Soaked gel beads of 7 to 8 mm wait in a toy turret and must roll one by one into a feed neck, with the turret level or tipped 30° nose up. The neck is square outside, 11.4 mm at its root and 11.2 mm over its top 2 mm, with a 9 mm hole. The centre of its top is zero. The turret's side walls are 39.6 mm apart, its roof is 27.9 mm above zero (27.4 mm near the sides ahead of zero), and beads are poured in through a hatch in it. The rails of the hatch's lid hang down to 26.2 mm. A screw post 7.4 mm thick crosses the space 10.2 mm ahead and 24 mm up. Behind zero the roof's bevels narrow the space from 15.9 mm up, to 31.8 mm at the roof. The turret's front slopes back from 23 mm ahead at 18.5 mm up to 17 mm ahead at the roof. Round the neck the launcher's case comes up to 2.2 mm below zero. At least 50 of the largest beads should fit, and their water mustn't leak round the neck. The quantity is 100,000 a year.

Tipping the nose up flattens whatever slopes down from the rear, so the rear ramp is steep: 55° when level, and still 25° at full tilt. The front floor is the opposite case, with 30° when level and more when tipped. The wet beads roll on both.

Above the funnel the side and front walls stand nearly upright, and the sides reach 18.7 mm out, close to the turret's walls. That gives about 26 cm³. At 55% filling it holds 53 beads of 8 mm, which is close enough to 50 to need a count.

It is ABS with 1.1 mm walls, opening upward all the way, so it leaves a simple mould. The foot laps the neck by 2 mm and is glued round it, which keeps the water in. The rim is notched for the lid's rails, the roof's bevels, the turret's sloping front and the screw post. Just behind and ahead of the post's notches the roof is only 27.4 mm up, so the side walls' rim stops at 27 mm; at 27.4 mm the two would touch. No bead passes the gap of 0.4 mm. The outlet inside is 10.2 mm wide, little more than one bead, so bridging has to be tried out.

The model, in CadQuery:

```python
"""Hopper. It holds 26 cm3, or about 65 beads of 7.5 mm. Its foot laps the feed neck and is glued round it, so that no water gets out there.
X runs ahead, Y up and Z to the right; the centre of the neck's top is at (33, 10.6, 0)."""

from math import radians, tan
import cadquery as cq

DRAFT = 1.0
TURRET_SCREWS = [(-58.3, 20.5), (-47.5, -16.5), (43.2, 34.6), (37, -37), (98, -10)]
FEED = 33
HOPPER_WALL, HOPPER_LAP, HOPPER_KNEE, HOPPER_RIM, HOPPER_HALF, HOPPER_FRONT, HOPPER_RAMP = 1.1, 2, 20, 37.6, 18.4, 56.2, 55  # the rim clears the roof near the sides by 0.4
NECK_D = 11.4
NECK_TOP = 10.6


def rect(x0, z0, x1, z1, y, inset=0):
    """The corners of a level rectangle at height y, with each edge moved inward by the inset."""
    x0, z0, x1, z1 = x0 + inset, z0 + inset, x1 - inset, z1 - inset
    return [(x0, y, z0), (x1, y, z0), (x1, y, z1), (x0, y, z1)]


def lean(height, draft=DRAFT):
    return height * tan(radians(draft))


def ruled(*rings):
    """A solid through level rectangles, with flat sides."""
    outlines = [rings[0], rings[-1]]
    for low, high in zip(rings, rings[1:]):
        for i in range(4):
            j = (i + 1) % 4
            outlines.append([low[i], low[j], high[j], high[i]])
    faces = [cq.Face.makeFromWires(cq.Wire.makePolygon(points, close=True)) for points in outlines]
    return cq.Workplane(obj=cq.Solid.makeSolid(cq.Shell.makeShell(faces)))


def hopper(skin):
    """From the feed neck out to the turret's walls. Its rear ramp still falls by 25 degrees with the barrel right up."""
    half = NECK_D / 2 + HOPPER_WALL
    throat = (FEED - half, -half, FEED + half, half)
    foot = rect(*throat, NECK_TOP, skin + 0.6) if skin else rect(*throat, NECK_TOP - HOPPER_LAP, 0.05)
    rings = [foot, rect(*throat, NECK_TOP + 0.6 * skin, skin)]
    for v, out in ((HOPPER_KNEE, 0), (HOPPER_RIM, 0.3)):
        ramp = FEED - half - (v - NECK_TOP) / tan(radians(HOPPER_RAMP))
        rings.append(rect(ramp, -HOPPER_HALF - out, HOPPER_FRONT + out, HOPPER_HALF + out, v + 0.6 * skin, skin))
    return ruled(*rings)


def hopper_notches(body):
    """Its rim stays under the lid's rails, the roof's bevels, a screw post and the turret's sloping front; no gap there passes a bead."""
    (u, v), wide, over = TURRET_SCREWS[2], HOPPER_HALF + 1, HOPPER_RIM + 1
    for points in (
        [(4, 36.3), (12, 36.3), (12.2, over), (4, over)],
        [(u - 4.3, v - 4.3), (u + 4.3, v - 4.3), (u + 4.6, over), (u - 4.6, over)],
        [(57.2, 26.2), (57.2, over), (48.6, over)],
    ):
        body = body.cut(cq.Workplane("XY").polyline(points).close().extrude(wide, both=True))
    for way in (-1, 1):
        body = body.cut(ruled(rect(4, way * 15.8, 31.8, way * wide, 29), rect(4, way * 15.3, 32, way * wide, over)))
    return body


neck = (FEED - NECK_D / 2, -NECK_D / 2, FEED + NECK_D / 2, NECK_D / 2)
socket = ruled(rect(*neck, NECK_TOP - HOPPER_LAP, 0.02), rect(*neck, NECK_TOP, 0.02 + lean(HOPPER_LAP)))

result = hopper_notches(hopper(0).cut(hopper(HOPPER_WALL)).cut(socket))
```
